A pocket remote needs its housing: 100×50×10 at most. Millimetres from the centre of the back, Z to the keys, Y to the LED.

- Board: 35.6×81.6×1, underside Z=5.3, with 1.8 holes at X=±12.9, Y=−32, −7, 29. Keys at Y=31, 11, −9 are pressed with 3 N.
- On it: a 0.45 spacer with 3.6 holes round those places, then a 37.7×83.7×0.25 face film.
- LED: 3 across, pointing out at X=0, Z=3.05.
- Coin cell tray, sliding in at Y=−43: underside Z=1.05; 23.4 wide up to Z=3.25; its 20 mm cell reaches Z=4.55. Home, its inner end is at Y=−13.7. Sprung side barbs, 0.65 proud, catch at Y=−40.85 and are pinched from outside. A nail notch, 8×1.5, lies underneath at Y=−37.5.

Children must not reach the cell any other way. 60,000 a year.

The housing is an ABS moulding, 40 × 86 × 7 mm, with a 1 mm back and 2 mm side walls. Slides at the two ends form the tray's way and the 3.4 mm LED window.

Screws would add height and a second way to the cell, so six studs pass through the board and are heat-staked. Their heads are 3 mm across and 0.4 mm high, which hides them in the spacer's holes. Ribs under the board run 2 mm from each key's centre line, so a press works the switch instead of bending the board. A ledge inside the rim takes the film flush.

The tray's window is stepped: low at the sides and higher in the middle for the cell, so a tray that is upside down is stopped. The outer half of the wall is cut wider, for fingernails on the arms. The inner half catches the barbs. Two ribs guide the tray and a third stops it. A slot in the back lets a fingernail slide it out.

CAD program (build123d, mm):

```python
"""Remote body."""

from math import radians, tan
from build123d import *

draft = 1
rib_draft = 0.5
board_t = 1
remote_w, remote_l, remote_t, remote_r = 40, 86, 7, 5.5
remote_wall, remote_floor, remote_rim = 2, 1, 1
key_pitch = 20
key_top = 12
key_ys = [remote_l / 2 - key_top - k * key_pitch for k in range(3)]
spacer_t = 0.45
remote_board_z = 5.3
face_z = remote_board_z + board_t + spacer_t
coin_d, coin_t, coin_y = 20, 2.5, -25  # IEC CR2025
tray_w = 23.4
tray_edge_h = 2.2
tray_floor = 1
tray_play = 0.15
tray_end_y = -13.7
nail_w, nail_y, nail_travel, nail_room = 8, -37.5, 2.5, 1.2
tray_z = remote_floor + 0.05
coin_z = tray_z + tray_floor
remote_rib_t, remote_rib_ys = 1.05, (key_ys[0] - 2, key_ys[1] - 2, key_ys[2] + 2)
stake_x = 12.9
stake_d = 1.6
stake_head_d = 3
stake_top_d = 2.2
stake_head_h = 0.4
stakes = [(side * stake_x, y) for side in (-1, 1) for y in (coin_y - 7, remote_rib_ys[2], remote_rib_ys[0])]
led_z = 3.05
led_window_d = 3.4


def level(z):
    return Plane.XY.offset(z)


def slope(angle):
    return tan(radians(angle))


UP = (Align.CENTER, Align.CENTER, Align.MIN)


def remote_outline(inset=0):
    with BuildSketch() as outline:
        RectangleRounded(remote_w - 2 * inset, remote_l - 2 * inset, remote_r - inset)
    return outline.sketch


coin_top = coin_z + coin_t
tray_way_w = tray_w + 2 * tray_play
led_plane = Plane((0, remote_l / 2 - remote_wall - 0.5, led_z), z_dir=(0, 1, 0))


def tray_window(reach):
    """The way for the tray through the end wall, with room for a fingernail beside each arm. Its low sides stop a tray that is upside down."""
    edge_h = tray_z + tray_edge_h + tray_play - remote_floor
    ways = [(remote_wall + 0.5, coin_d + 0.5, coin_top + tray_play - remote_floor), (remote_wall + 0.5, tray_way_w, edge_h), (remote_wall / 2, tray_way_w + 2 * nail_room, edge_h)]
    with BuildPart() as window:
        for depth, width, high in ways:
            with BuildSketch(Plane.XZ.offset(remote_l / 2 - depth)):
                with Locations((0, remote_floor)):
                    Rectangle(width, high, align=(Align.CENTER, Align.MIN))
            extrude(amount=depth + reach)
    return window.part


def remote_shell(stud_top):
    """The body as it is moulded, with the board's six studs up to that height."""
    with BuildPart() as body:
        with BuildSketch(level(remote_t)):
            add(remote_outline())
        extrude(amount=-remote_t, taper=draft)
        fillet(body.faces().sort_by(Axis.Z)[0].edges(), 1.2)
        with BuildSketch(level(remote_t)):
            add(remote_outline(remote_rim))
        extrude(amount=face_z - remote_t, mode=Mode.SUBTRACT)
        with BuildSketch(level(face_z)):
            add(remote_outline(remote_wall))
        extrude(amount=remote_floor - face_z, taper=rib_draft, mode=Mode.SUBTRACT)
        # Ribs under the board, guides and a stop for the tray, and the studs
        with BuildSketch(level(remote_floor)):
            with Locations([(0, y) for y in remote_rib_ys]), GridLocations(remote_w / 2 + 4, 0, 2, 1):
                Rectangle(remote_w / 2 - 6, remote_rib_t)
            with Locations((0, coin_y - 1)), GridLocations(tray_way_w + remote_rib_t, 0, 2, 1):
                Rectangle(remote_rib_t, coin_d)
            with Locations((0, tray_end_y + tray_play)):
                Rectangle(coin_d / 2, remote_rib_t, align=(Align.CENTER, Align.MIN))
        extrude(amount=remote_board_z - remote_floor, taper=rib_draft)
        with Locations([(x, y, remote_floor) for x, y in stakes]):
            Cone(stake_d / 2 + (stud_top - remote_floor) * slope(rib_draft), stake_d / 2, stud_top - remote_floor, align=UP)
        # Windows for the tray and the LED
        add(tray_window(remote_wall), mode=Mode.SUBTRACT)
        with BuildSketch(led_plane):
            Circle(led_window_d / 2)
        extrude(amount=2 * remote_wall, mode=Mode.SUBTRACT)
        # Slot in the back, through which a fingernail slides the tray out
        with BuildSketch():
            with Locations((0, nail_y - nail_travel / 2)):
                RectangleRounded(nail_w + 1, nail_travel + 1.5, 0.7)
        extrude(amount=remote_floor, mode=Mode.SUBTRACT)
    return body.part


with BuildPart() as body:
    add(remote_shell(remote_board_z + board_t))
    # The studs are heat-staked over the board, which shuts the coin cell in
    with Locations([(x, y, remote_board_z + board_t) for x, y in stakes]):
        Cone(stake_head_d / 2, stake_top_d / 2, stake_head_h, align=UP)

result = body.part
```
